Each side lamp of an inspection drone has to be turned 25° outward from the leaning cage rib beside it. Please design the piece between lamp and rib. The left and right sides need one each, 120 a year in all, and one shape for both would save stock.

The rib is a strip 9 wide and 2.5 thick. The datum is the middle of its section, halfway along the lamp. Two 2.9 holes, 54 apart along the strip, pass through it sideways; the screws are M2.5 and come from the inboard side. The lamp's back is flat, 17.6 wide and 117 long, with M2.5 screws 109 apart. Its centre sits 14 outboard of the datum and 1.5 ahead. Lock nuts, 5 across flats, go behind the lamp screws and need room for a spanner.

The lamp weighs about 20 g, and it may be the first thing to touch rock. No mould.

A wedge turns the flat side of the rib into a seat at 25°. In section it is a flange for the lamp, 2.5 thick, joined to a web that lies against the rib. Bent sheet could make the angle but would have no depth for threads, so it is printed in PA12.

At the two rib screws the wedge is filled out to blocks 8.5 wide. Each takes a 4 mm brass insert in a hole 5.5 deep, since a thread cut in nylon would wear each time the holder is taken off the rib. The blocks also stiffen the flange against a push on the lamp.

The flange is 116 long for the lamp's screws, but the web is only 98. It stops 5.5 short of each lamp screw, so the lock nuts stay clear of it and can be reached.

The piece is the same from its middle to both ends. Turned end for end, it fits the other side, so one printed shape serves both ribs.

The model, in OpenSCAD:

```openscad
// Lamp holder. A wedge on a front rib's outboard face: x along the rib, y outboard from its middle, z ahead.

$fn = 96;

SIDES = [-1, 1];
THICK = 2.5;
LOOSE_25 = 2.9;
INSERT_DEPTH = 5.5;
RIB_W = 9;
BOSS_D = 7.5;
LAMP_HOLES = 109;
LAMP_AHEAD = 1.5;
LAMP_ASIDE = 14;
LAMP_TOE = 25;
HOLDER_L = 116;
HOLDER_BLOCK_L = 98;
HOLDER_EDGE = 9;
HOLDER_SCREWS = 54;
eps = 0.01;

face = THICK / 2;
nose = [face, LAMP_AHEAD + (LAMP_ASIDE - face) * tan(LAMP_TOE)];
edge = [LAMP_ASIDE + HOLDER_EDGE * cos(LAMP_TOE), LAMP_AHEAD - HOLDER_EDGE * sin(LAMP_TOE)];
under = [edge[0] - THICK * sin(LAMP_TOE), edge[1] - THICK * cos(LAMP_TOE)];
foot = face + INSERT_DEPTH + 1.5;

// A [y, z] profile, drawn out along x to both sides of the middle
module along_rib(length, points) {
    rotate([90, 0, 90])
        linear_extrude(height = length, center = true)
            polygon(points);
}

module holder_seat() {
    translate([0, LAMP_ASIDE, LAMP_AHEAD])
        rotate([-LAMP_TOE, 0, 0])
            children();
}

module holder() {
    difference() {
        union() {
            along_rib(HOLDER_L, [[face, nose[1] - THICK / cos(LAMP_TOE)], under, edge, nose]);
            along_rib(HOLDER_BLOCK_L, [
                [face, -RIB_W / 2],
                [face + THICK, -RIB_W / 2],
                [face + THICK, nose[1] - THICK],
                [face, nose[1] - 1]
            ]);
            for (s = SIDES)
                translate([s * HOLDER_SCREWS / 2, 0, 0])
                    along_rib(BOSS_D + 1, [[face, -RIB_W / 2], [foot, -RIB_W / 2], under, edge, nose]);
        }
        for (s = SIDES) {
            translate([s * HOLDER_SCREWS / 2, face - eps, 0])
                rotate([-90, 0, 0])
                    cylinder(r = 1.75, h = INSERT_DEPTH + eps);
            holder_seat()
                translate([s * LAMP_HOLES / 2, 0, 0])
                    cylinder(d = LOOSE_25, h = 4 * THICK, center = true);
        }
    }
}

holder();
```
